- Joins a wiper rod to the inner of two balls on a crank's stud.
- Datum: centre of that ball; x along the rod, z towards the stud's free end.
- Inner ball: steel, 16 mm, on a 14 mm neck on the -z side.
- Outer ball: 12 mm, on a 10 mm neck, at z = 17. The part has to be fitted over it. The next rod's socket starts at z = 12, with a foam ring that needs 6.5 mm below it.
- On the crank side another foam ring fills z = -11.5 to -5 and must seal against this part.
- Rod: steel tube, 13 mm outside and 11 mm inside, ending at x = 18.
- Load: 1300 N along the rod, both ways, while the joint turns and tilts by 6 degrees.
- Grease, salt water, -30 to 80 C. The full load comes only in frost.
- 200,000 a year.

Fitting over a second ball means the crown can't be closed. It has a 12.6 mm hole, which passes the 12 mm ball with 0.3 mm a side, and ends at z = 5.5 to leave the next foam ring its room.

Acetal is moulded in one piece: it slides well on steel and is springy enough to snap on. The seat is 16.15 mm and the mouth 15.65, so the ball stretches the mouth by 0.35 mm, about 2 percent. A groove round the mouth leaves a 2.3 mm lip that can spread. It stops 1 mm short of the ball's centre, so the wall in the rod's line stays solid under the 1300 N. The skirt ends at z = -5, flat against the foam ring.

A tongue 29 mm long fills the tube's bore. Four round grooves, 0.5 mm deep, let the tube be crimped into it, and a tapered core keeps its walls even for moulding.

The part in CadQuery (millimetres):

```python
"""Open socket."""

from math import acos, cos, radians, sin, sqrt, tan
import cadquery as cq

BALL_D = 12
BALL_PLAY = 0.15
INNER_BALL_D = 16
SOCKET_D, SOCKET_RIM, SOCKET_NECK = 26, 2.5, 18
SOCKET_SKIRT, SOCKET_SNAP, SOCKET_LIP = 5, 0.35, 2.3  # the mouth snaps over the ball
SOCKET_GROOVE_Z, SOCKET_GROOVE_R = -1, 0.6  # the groove round the mouth ends in a round floor short of the ball's middle, so the seat is solid in the rod's line
OPEN_TOP, OPEN_HOLE = 5.5, BALL_D + 0.6  # the outer ball passes through the open socket's crown
TONGUE_L, TONGUE_CORE_D = 29, (4.5, 5.5)
ROD_D, ROD_WALL, CRIMPS, CRIMP_PITCH, CRIMP_R, CRIMP_DEPTH = 13, 1, 4, 5.5, 4, 0.5


def lean(height, angle):
    return abs(height) * tan(radians(angle))


def turned(*points):
    """A profile of (radius, z) revolved about Z."""
    return cq.Workplane("XZ").polyline(points).close().revolve()


def belt(ra, rb, distance, z):
    """A taut line round two circles, the first on the Z axis and the second along +X."""
    a = acos((ra - rb) / distance)
    return (
        cq.Workplane("XY", origin=(0, 0, z))
        .moveTo(ra * cos(a), ra * sin(a))
        .threePointArc((-ra, 0), (ra * cos(a), -ra * sin(a)))
        .lineTo(distance + rb * cos(a), -rb * sin(a))
        .threePointArc((distance + rb, 0), (distance + rb * cos(a), rb * sin(a)))
        .close()
        .val()
    )


ball = INNER_BALL_D
r, seat, mouth, low = (SOCKET_D + ball - BALL_D) / 2, (ball + BALL_PLAY) / 2, (ball - SOCKET_SNAP) / 2, -SOCKET_SKIRT
throat, tongue, end = sqrt(seat ** 2 - mouth ** 2), ROD_D / 2 - ROD_WALL, SOCKET_NECK + TONGUE_L
lip, groove = seat + SOCKET_LIP, seat + SOCKET_LIP + 1.5

# tongue along +X, with its crimp grooves
part = (
    cq.Workplane("XZ")
    .polyline([
        (r - 4, 0), (r - 4, tongue - 1.5), (r + 1, tongue + 0.7), (SOCKET_NECK, tongue + 0.7),
        (SOCKET_NECK, tongue), (end - 1, tongue), (end, tongue - 0.5), (end, 0),
    ])
    .close()
    .revolve(360, (0, 0, 0), (1, 0, 0))
)
for k in range(CRIMPS):
    x = SOCKET_NECK + CRIMP_PITCH * (k + 0.8)
    part = part.cut(cq.Workplane(obj=cq.Solid.makeTorus(
        ROD_D / 2 + CRIMP_R - CRIMP_DEPTH, CRIMP_R + ROD_WALL, cq.Vector(x, 0, 0), cq.Vector(1, 0, 0)
    )))

# drafted web between socket and tongue
web = cq.Solid.makeLoft(
    [belt(r - 0.6 - lean(z, 5), tongue + 1 - lean(z, 5), r - 2, z) for z in (0.7 - SOCKET_RIM, 0, 1)],
    True,
)

tongue_core = cq.Solid.makeCone(
    TONGUE_CORE_D[1] / 2, TONGUE_CORE_D[0] / 2, end - r + 1, cq.Vector(end, 0, 0), cq.Vector(-1, 0, 0)
)

mouth_groove = (
    turned((lip + 0.1, SOCKET_GROOVE_Z), (groove, SOCKET_GROOVE_Z), (groove + 0.1, low - 1), (lip - 0.1, low - 1))
    .faces(">Z").edges().fillet(SOCKET_GROOVE_R)
)

end_piece = (
    turned(
        (0, low), (lip, low), (lip + 0.1, -SOCKET_RIM), (r - 0.3, -SOCKET_RIM),
        (r, 0), (r - 0.03, 0.8), (10, OPEN_TOP), (0, OPEN_TOP),
    )
    .edges("%CIRCLE")
    .filter(lambda e: abs(e.radius() - (r - 0.3)) < 0.01)
    .fillet(1.2)
    .union(part)
    .union(cq.Workplane(obj=web))
    .cut(cq.Workplane(obj=tongue_core))
    .cut(cq.Workplane("XY").sphere(seat))
    .cut(cq.Workplane("XY").circle(OPEN_HOLE / 2).extrude(OPEN_TOP))
    .cut(turned((0, -throat), (mouth, -throat), (mouth + 1.8, low), (0, low)))
    .cut(mouth_groove)  # lets the mouth spread
)

result = end_piece
```
